This plate closes the underside of a camera drone's hull and carries its landing gear and power electronics; 200 are needed a year. Measured from the hull's centre, with y toward the tail, it meets the underside of a shell flange that is flat from 127 to 145 mm radius. At 118 mm radius it is pinched between leg springs and 13 mm hexagon pillars by M6 bolts at 45° and every 90°, and it takes M4 pillar screws at 0° and every 90°. Standoffs with 4.2 mm shanks stand at 42 mm radius every 90° from 0°, and in pairs 15 mm either side of eight spokes (22.5° and every 45°) at 86 mm. An M7 switch sits at (10, -104), an M8 lamp at (-10, -104), and a 7.6 mm cable boss at (16, 113) with M3 screws 9 mm before and behind it. A landing brings 820 N through the M6 bolts, eight speed controllers shed their heat into the plate, and rain may get in.

The plate has to be floor, heat sink and landing-gear seat at once, so it is aluminium: 6061, 2 mm thick, laser-cut as one flat disc.

Its 138 mm radius overlaps the shell's 127 mm opening by 11 mm, enough for a 10 mm band of bonding tape. At each leg bolt the load goes straight from spring to pillar. The direct share is small: a quarter of 820 N on the pillar's 112 mm² of face is under 2 MPa. As the spring flexes it also tilts the pillar, which presses harder at the pillar's edge; a drop test must show whether 2 mm is enough there.

The standoffs' 4.2 mm holes are finished by drilling and reaming in a jig, because a clinched shank needs a closer hole than the laser leaves. Switch and lamp holes have 0.2 mm of play on their threads, and the cable boss has 0.4.

Three 4 mm holes, one at the centre and one 104 mm to each side, drain rain and vent the hull.

CAD program (build123d, mm):

```python
"""Belly plate."""

import math
from build123d import *

ARMS = 8
ARM_ANGLES = [22.5 + 45 * k for k in range(ARMS)]
M3_CLEAR = 3.4
M4_CLEAR = 4.5
M6_CLEAR = 6.6
PLATE = 2
PILLAR_R = 118
BELLY_R, DRAIN_X, CLINCH_HOLE = 138, 104, 4.2
SWITCH_AT = (10, -104)
SWITCH_HOLE = 7.2
LAMP_AT = (-10, -104)
LAMP_HOLE = 8.2
TAIL_AT = (16, 118)
TAIL_WAY_Y = 113
TAIL_WAY_D = 8
TAIL_HOLE = 9
POWER_HOLE_R = 42
ESC_R = 86
ESC_HOLE = 15


def polar(r, angle):
    return r * math.cos(math.radians(angle)), r * math.sin(math.radians(angle))


def plate(outline, thickness):
    with BuildPart() as piece:
        extrude(outline, amount=thickness)
    return piece.part


DECK_PILLARS, BOW_PILLARS = ([polar(PILLAR_R, first + 90 * k) for k in range(4)] for first in (0, 45))
ESC_HOLES = [(Rot(0, 0, a) * Pos(ESC_R, s * ESC_HOLE)).position for a in ARM_ANGLES for s in (-1, 1)]
POWER_HOLES = [polar(POWER_HOLE_R, 90 * k) for k in range(4)]
TAIL_SCREWS = [(TAIL_AT[0], TAIL_WAY_Y + s * TAIL_HOLE) for s in (-1, 1)]

with BuildSketch() as outline:
    Circle(BELLY_R)
    for places, d in ((DECK_PILLARS, M4_CLEAR), (BOW_PILLARS, M6_CLEAR), (ESC_HOLES + POWER_HOLES, CLINCH_HOLE), (TAIL_SCREWS, M3_CLEAR),
                      ([(TAIL_AT[0], TAIL_WAY_Y)], TAIL_WAY_D), ([SWITCH_AT], SWITCH_HOLE), ([LAMP_AT], LAMP_HOLE)):
        with Locations(*places):
            Circle(d / 2, mode=Mode.SUBTRACT)
    with GridLocations(DRAIN_X, 0, 3, 1):  # drains, which also vent the shell
        Circle(2, mode=Mode.SUBTRACT)

result = plate(outline.sketch, PLATE)
```
